Upper limb of the hand lever that closes a bench press.

Measure from the centre of its lower joint, along the limb (x) and toward the operator (z), in mm.
- Below, it is welded to a 25 mm square tube with a 1.5 mm wall; the two limbs meet at a bend of 27°.
- A bush, 16 in diameter and 25 long, is welded across it at x 26, z 13.8. Two links run beside the bush, 26 apart, and the limb must pass between them.
- A crossbar of 18 diameter goes through it at x 268 and is welded in.
- Loads: 150 N by hand at the crossbar, either way in z; up to 2940 N from the links on the bush, toward the lower joint.
- When shut, the front face lands on a domed stop, about 100 from the joint.
- The top end is closed by a welded cap.
- 400 a year, indoors.

The neighbours suggest the same section throughout: 25 mm square S235 tube, 1.5 mm thick. It passes between the links and makes a clean mitre. The tube is sawn, with its lower end cut at 13.5°, half the bend. It is powder coated after welding.

The bush's centre lies 1.3 mm outside the front face, so it can't sit in a drilled hole. I mill a round saddle of 16 mm diameter, 6.7 mm deep, across the front. That is the weakest section: 150 N × 242 mm = 36 N·m on what is left gives about 150 MPa, without counting the welded bush. S235 bears that. The links' thrust runs close to the joint's centre and mostly compresses the tube.

The crossbar's 18 mm hole goes through both sides. The flat between the tube's 3 mm corners is 19 mm wide, so the hole just stays on it. The limb ends at 282 mm, 14 mm past the crossbar's centre.

CAD program (FreeCAD, mm):

```python
"""Lever."""

from math import acos, atan2, cos, degrees, dist, radians, sin, tan

import FreeCAD as App
import Part
from FreeCAD import Vector


def polar(start, length, angle):
    return start[0] + length * cos(radians(angle)), start[1] + length * sin(radians(angle))


def bearing(a, b):
    return degrees(atan2(b[1] - a[1], b[0] - a[0]))


PLATE = 5
ARM_PIVOT = (30, 234)
ARM_OPEN = 48
CROWN = -8
PLATEN_WEB = 11
ELEMENT_T = 3
NUT_H = 5.2
SPACER_H = 26
COVER_T = 1
MOUNT_T = 6
PLATEN_TOP = CROWN + PLATEN_WEB
CLAMP_TOP = PLATEN_TOP + ELEMENT_T + PLATE
COVER_TOP = CLAMP_TOP + NUT_H + SPACER_H + COVER_T
MOUNT_TOP = COVER_TOP + MOUNT_T
TUBE = 25
TUBE_R = 3
ARM_RISE = MOUNT_TOP + TUBE / 2
LINK_X = -253
BUSH_D = 16
LEVER_PIVOT = (42, 381)
LINK_L = 92
LINK_SHUT = (ARM_PIVOT[0] + LINK_X, ARM_PIVOT[1] + ARM_RISE)
THROW = dist(LINK_SHUT, LEVER_PIVOT) - LINK_L
LINK_FOOT = polar(ARM_PIVOT, dist(ARM_PIVOT, LINK_SHUT), bearing(ARM_PIVOT, LINK_SHUT) - ARM_OPEN)
SPAN = dist(LEVER_PIVOT, LINK_FOOT)
LINK_HEAD = polar(LEVER_PIVOT, THROW, bearing(LEVER_PIVOT, LINK_FOOT)
                  - degrees(acos((THROW**2 + SPAN**2 - LINK_L**2) / (2 * THROW * SPAN))))
LEVER_LOW, LEVER_HIGH = (157, 119), (282, 92)  # length and slant of each limb
LEVER_WALL = 1.5
LEVER_KNEE, LEVER_CRANK = polar(LEVER_PIVOT, *LEVER_LOW), LEVER_LOW[1] - LEVER_HIGH[1]
BOSS_AT = polar((0, 0), dist(LEVER_KNEE, LINK_HEAD), bearing(LEVER_KNEE, LINK_HEAD) - LEVER_HIGH[1])  # along the upper limb and before it
CROSSBAR_X = 268
CROSSBAR_D = 18


def square_bar(start, end, side, radius):
    bar = Part.makeBox(end - start, side, side, Vector(start, -side / 2, -side / 2))
    long_edges = [e for e in bar.Edges if abs(e.tangentAt(e.FirstParameter).x) > 0.9]
    return bar.makeFillet(radius, long_edges)


def square_tube(start, end, wall, start_bevel=0, end_bevel=0):
    """Along x; a bevel leans the top of its cut toward +x."""
    tube = square_bar(start - TUBE, end + TUBE, TUBE, TUBE_R).cut(
        square_bar(start - TUBE, end + TUBE, TUBE - 2 * wall, TUBE_R - wall)
    )
    start_lean = TUBE * tan(radians(start_bevel))
    end_lean = TUBE * tan(radians(end_bevel))
    outline = Part.makePolygon([
        Vector(start - start_lean, -TUBE, -TUBE),
        Vector(end - end_lean, -TUBE, -TUBE),
        Vector(end + end_lean, -TUBE, TUBE),
        Vector(start + start_lean, -TUBE, TUBE),
        Vector(start - start_lean, -TUBE, -TUBE),
    ])
    side_view = Part.Face(outline).extrude(Vector(0, 2 * TUBE, 0))
    return tube.common(side_view)


lever = square_tube(0, LEVER_HIGH[0], LEVER_WALL, -LEVER_CRANK / 2)
for (x, z), d in ((BOSS_AT, BUSH_D), ((CROSSBAR_X, 0), CROSSBAR_D)):
    lever = lever.cut(
        Part.makeCylinder(d / 2, 2 * TUBE, Vector(x, -TUBE, z), Vector(0, 1, 0))
    )

result = lever.removeSplitter()
Part.show(result)
```
